Mount for a belt-drive stepper motor, with belt tensioning. The motor's axis is the datum; y points to the rear, z up.

- Motor: 86 mm square flange, 73 mm pilot 1.6 mm high, four clearance holes on a 69.6 mm square, screws from the motor's side. It weighs 5.3 kg and gives 12 N m on a pulley of 18.5 mm radius.
- Support: a bar 25 mm wide on the motor's side, with two M8 screws at y = 65, z = -38 and 37. Their heads are on the pulley's side, and also clamp the belt's shield, a 1.5 mm sheet with round 9 mm holes, on to the plate.
- Driven pulley: axis at y = 137, z = 47. The motor must shift 3 mm each way along y to fit and tension the belt.
- Belt guard: its front wall stands at y = -45 and moves with the motor. It takes M5 screws at z = -22 and 22.

One per machine, 20 machines a year.

The plate has to hold the motor square, slide, and carry the guard on its edge. The edge threads set the thickness: 10 mm S235 leaves 2.5 mm on each side of an M5 thread.

It is laser cut to 128 by 103 mm, the motor's holes are drilled on the mill, the edge holes in a jig, and it is zinc plated. A 73.3 mm hole centres the motor, and four M6 threads take its screws.

The two support holes are slots, 9 mm wide with 6 mm of travel along y. Three millimetres each way changes the belt's centre distance by about 2.8 mm, because the belt runs slightly uphill.

The belt pulls with 650 N. Two M8 screws at about 15 kN each, with friction of 0.15, hold 4.5 kN, so the slots do not creep. That needs an M8 washer under each head: beside the slot a 13 mm head is backed by only about 27 mm², and at 560 MPa it would sink in and lose its tension. A 16 mm washer is backed by about 83 mm², at 180 MPa.

The model, in OpenSCAD:

```openscad
// Stepper plate. The motor's axis lies at y = -270, z = 888, and the motor's flange seats on x = 0.

$fn = 96;
eps = 0.01;

PITCH = 0.8;  // M5
CLEAR = 9;    // M8
STEPPER_AT = [-270, 888];
STEPPER_HOLES = 69.6;
STOOL_Y = -205;
STOOL_BOLTS_Z = [850, 925];
STEPPER_PLATE_T = 10;
BELT_TAKE_UP = 6;
GUARD_Y = -315;
GUARD_SCREWS_Z = [866, 910];

t = STEPPER_PLATE_T;

module rectangle(us, vs, radius) {
    offset(r = radius) offset(delta = -radius)
        translate([us[0], vs[0]])
            square([us[1] - us[0], vs[1] - vs[0]]);
}

module slot(length, width) {
    hull()
        for (i = [-1, 1])
            translate([i * length / 2, 0]) circle(d = width);
}

// Blind thread along +z, with the core hole three pitches deeper.
module tapped(d, pitch, depth) {
    translate([0, 0, -eps]) {
        cylinder(d = d, h = depth + eps);
        cylinder(d = d - pitch, h = depth + 3 * pitch + eps);
    }
}

// Drawn with y across and z up.
module profile() {
    difference() {
        rectangle([GUARD_Y, STOOL_Y + 18], [STEPPER_AT[1] - 53, STEPPER_AT[1] + 50], 3);

        translate(STEPPER_AT) {
            circle(d = 73.3);
            for (i = [-1, 1], j = [-1, 1])
                translate([i, j] * STEPPER_HOLES / 2) circle(d = 6);
        }

        for (z = STOOL_BOLTS_Z)
            translate([STOOL_Y, z]) slot(BELT_TAKE_UP, CLEAR);
    }
}

difference() {
    rotate([90, 0, 90]) linear_extrude(t) profile();

    for (z = GUARD_SCREWS_Z)
        translate([t / 2, GUARD_Y, z]) rotate([-90, 0, 0]) tapped(5, PITCH, 8);
}
```
